Under the nose of a household robot runs one small trailing wheel, made 100,000 times a year. It turns freely on a fixed steel axle of 2 mm, which stands 12.5 mm above the floor in a fork with a roof 13.7 mm above the axle and a rear wall 13 mm behind it. Its cheeks stand 21.5 mm apart at the axle and close with draft to 21.3 mm at the top of the wheel's edges. The wheel carries up to 7.5 N at 0.3 m/s on tiles and wood, which the robot also mops, and on carpet, swivels through every angle as the robot turns, and must not mark the floor or need oil.

The axle's height fixes the diameter at 25 mm, which leaves 1.2 mm to the fork's roof and 0.5 mm to its rear wall. A width of 20.5 mm spreads the load on carpet. It leaves 0.5 mm at each cheek beside the axle and 0.4 mm at the top of the edges, 0.8 mm in all. The nylon needs that play: in damp air and on mopped floors it can grow by about 1.5%, 0.31 mm on this width, which still leaves about 0.5 mm. A wheel 21 mm wide would have only 0.3 mm in all, and would grow by 0.32 mm and bind.

The tread is a barrel, 19 mm across at the edges. On hard floor only the crown touches, so the wheel swivels with little scrubbing. At 0.3 m/s it makes about 230 rpm, slow enough for nylon to run dry on steel.

It is injection moulded and parted round the crown. The bore is 2.15 mm at the middle and opens with draft to both faces, so each half of the mould can draw its own pin. Both faces are cored to a 2 mm web. The rim still grows to about 4.4 mm under the crown, which sets the cooling time.

The model, in FreeCAD:

```python
"""Caster wheel."""

import math
import FreeCAD as App
import Part
from FreeCAD import Vector

DRAFT = 0.6
SLOPE = math.tan(math.radians(DRAFT))
GEAR_BORE = 2.15
CASTER_WHEEL = (25, 20.5, 19)  # diameter, width (with room to swell in the fork), diameter at its edges


def pocket(outer, inner, z0, z1):
    """A ring-shaped pocket from z0 to z1, its sides drafted inward."""
    depth = abs(z1 - z0)
    lean = depth * SLOPE
    base, way = Vector(0, 0, z0), Vector(0, 0, math.copysign(1, z1 - z0))
    ring = Part.makeCone(outer / 2, outer / 2 - lean, depth, base, way)
    core = Part.makeCone(inner / 2, inner / 2 + lean, depth, base, way)
    return ring.cut(core)


def barrel(d, width, edge):
    """A barrel wheel along z, cored from both faces."""
    h, r = width / 2, d / 2
    mouth = GEAR_BORE / 2 + h * SLOPE
    tread = Part.Arc(Vector(edge / 2, 0, -h), Vector(r, 0, 0), Vector(edge / 2, 0, h)).toShape()
    points = [(edge / 2, h), (mouth, h), (GEAR_BORE / 2, 0), (mouth, -h), (edge / 2, -h)]
    sides = Part.makePolygon([Vector(x, 0, z) for x, z in points])
    profile = Part.Face(Part.Wire([tread] + sides.Edges))
    wheel = profile.revolve(Vector(0, 0, 0), Vector(0, 0, 1), 360)
    if edge > 12:
        for side in (1, -1):
            wheel = wheel.cut(pocket(edge - 2.6, 5.4, side * h, side * 1))
    return wheel


result = barrel(*CASTER_WHEEL)
Part.show(result)
```
